Restaurant staff load dishes onto this piece, and lift it off the robot without tools to wash it. It carries 10 kg, including two 200 mm plates side by side, and must keep a spilled drink in. It lies on a 4 mm metal plate of 400 × 366 mm with 100 mm corner radii, between two walls 378 mm apart; sideways it may be up to 520 mm wide. From the plate's centre, with y toward the walls, four screw heads, 7.6 mm across and 2.2 high, stand on the plate at x = ±80, y = ±175. The plate also has 64 mm round holes, two of them at x = ±46, y = 0. The robot brakes at 1.8 m/s². Yearly need: 2,400.

At 2,400 a year a mould pays, and it gives a closed floor, a rim and locating features in one shot. PC-ABS is tough enough for dropped crockery.

The tray is 466 × 376 mm, which leaves 1 mm to each wall and 33 mm beyond the plate on each side. The floor is 3.5 mm thick, since the plate carries most of the load. A rim that stands 20 mm above the floor, with 3 degrees of draft, holds 3.1 litres while the tray is level, and corners of 120 mm radius are kind to passers-by.

Braking sets the rim's height. At 1.8 m/s² the liquid's surface tilts by 10 degrees, and a rim of 8.5 mm would then keep back only about 0.06 litres; most of a spilled glass would run over it. The rim of 20 mm keeps back 0.4 litres once the liquid has settled against it. At this height 6 degrees of draft would bring the rim's foot into the caps over the screws; 3 degrees leave them their room. The first surge can still splash higher, so try a printed tray with a full glass spilled in it.

Two rings underneath drop into the plate's holes with 0.4 mm of play all round and keep the tray in place when the robot brakes. They are 5 mm deep, so they use the plate's full thickness.

The screw heads sit in pockets 9.5 mm wide and 2.8 deep, with more play than the rings, so screws centred in their holes don't touch the tray when it shifts straight. They do limit its twist: the rings, 46 mm from the centre, would let it turn by 0.5 degrees, which is 1.7 mm at the screws, and the heads have less than 1 mm. That does no harm, since the rings still take the braking. Closed caps 2 mm high stand over the pockets, and the floor has no hole.

The model, in CadQuery:

```python
"""Tray. It lifts off for washing. Its floor lies on the carrier at z = 0 and has no hole: four closed caps stand over the carrier's screws,
and two rings locate it in the carrier's windows."""

import math
import cadquery as cq

FRONT_Y = -178
REAR_Y = 200
TRAY_W, TRAY_L, TRAY_CORNER_R, TRAY_BOW, TRAY_BOW_R = 466, REAR_Y - FRONT_Y - 2, 120, 9, 700
TRAY_RIM_H, TRAY_RIM_T, TRAY_FLOOR, TRAY_DRAFT = 23.5, 3.6, 3.5, 3  # 20 above the floor, to keep a spill in when the robot brakes
TRAY_SCREWS = [(x * 80, y * 175) for y in (-1, 1) for x in (1, -1)]
TRAY_CAP_D, TRAY_CAP_H, TRAY_POCKET_D, TRAY_POCKET_H, TRAY_RING_H = 12, 2, 9.5, 2.8, 5
WINDOW_D = 64
WINDOW_PITCH = (92, 100)

corner_x, bow_x, end_y = TRAY_W / 2 - TRAY_BOW, TRAY_W / 2 + 1, TRAY_L / 2
TRAY_EDGE = (
    cq.Sketch()
    .polygon([
        (corner_x, -end_y), (bow_x, 0), (corner_x, end_y),
        (-corner_x, end_y), (-bow_x, 0), (-corner_x, -end_y),
        (corner_x, -end_y),
    ])
    .vertices("<Y or >Y").fillet(TRAY_CORNER_R)
    .reset()
    .vertices("<X or >X").fillet(TRAY_BOW_R)
    .reset()
)

# Drafted shell, drawn from the rim down
tray = (
    cq.Workplane("XY", origin=(0, 0, TRAY_RIM_H))
    .placeSketch(TRAY_EDGE)
    .extrude(-TRAY_RIM_H, taper=TRAY_DRAFT)
    .faces("<Z").edges().fillet(4.5)
)
cavity = (
    tray.faces(">Z").wires().toPending()
    .offset2D(-TRAY_RIM_T)
    .extrude(-(TRAY_RIM_H - TRAY_FLOOR), combine=False, taper=TRAY_DRAFT)
    .faces("<Z").edges().fillet(1.5)
)
tray = tray.cut(cavity)

# Locating rings
ring_outer, ring_inner = WINDOW_D / 2 - 0.4, WINDOW_D / 2 - 2.6
ring_draft = TRAY_RING_H * math.tan(math.radians(3))
ring = (
    cq.Workplane("XZ")
    .polyline([
        (ring_inner, 0),
        (ring_outer, 0),
        (ring_outer - ring_draft, -TRAY_RING_H),
        (ring_inner + ring_draft, -TRAY_RING_H),
    ])
    .close()
    .revolve(360, (0, 0), (0, 1))
)
for x in (-WINDOW_PITCH[0] / 2, WINDOW_PITCH[0] / 2):
    tray = tray.union(ring.translate((x, 0, 0)))

# Caps over the screws
cap = cq.Solid.makeCone(TRAY_CAP_D / 2, TRAY_CAP_D / 2 - TRAY_CAP_H, TRAY_CAP_H)
caps = (
    cq.Workplane("XY", origin=(0, 0, TRAY_FLOOR))
    .pushPoints(TRAY_SCREWS)
    .eachpoint(lambda loc: cap.moved(loc), True)
)
tray = tray.union(caps)
tray = (
    tray.edges("%CIRCLE")
    .filter(lambda e: e.IsClosed() and e.Center().z > TRAY_FLOOR - 0.1)
    .fillet(1.5)
)

# Pockets for the screw heads
pocket = (
    cq.Workplane(obj=cq.Solid.makeCone(TRAY_POCKET_D / 2, TRAY_POCKET_D / 2 - 1, TRAY_POCKET_H))
    .faces(">Z").edges().fillet(0.8)
    .val()
)
pockets = (
    cq.Workplane("XY")
    .pushPoints(TRAY_SCREWS)
    .eachpoint(lambda loc: pocket.moved(loc), True)
)
tray = tray.cut(pockets)

result = tray
```
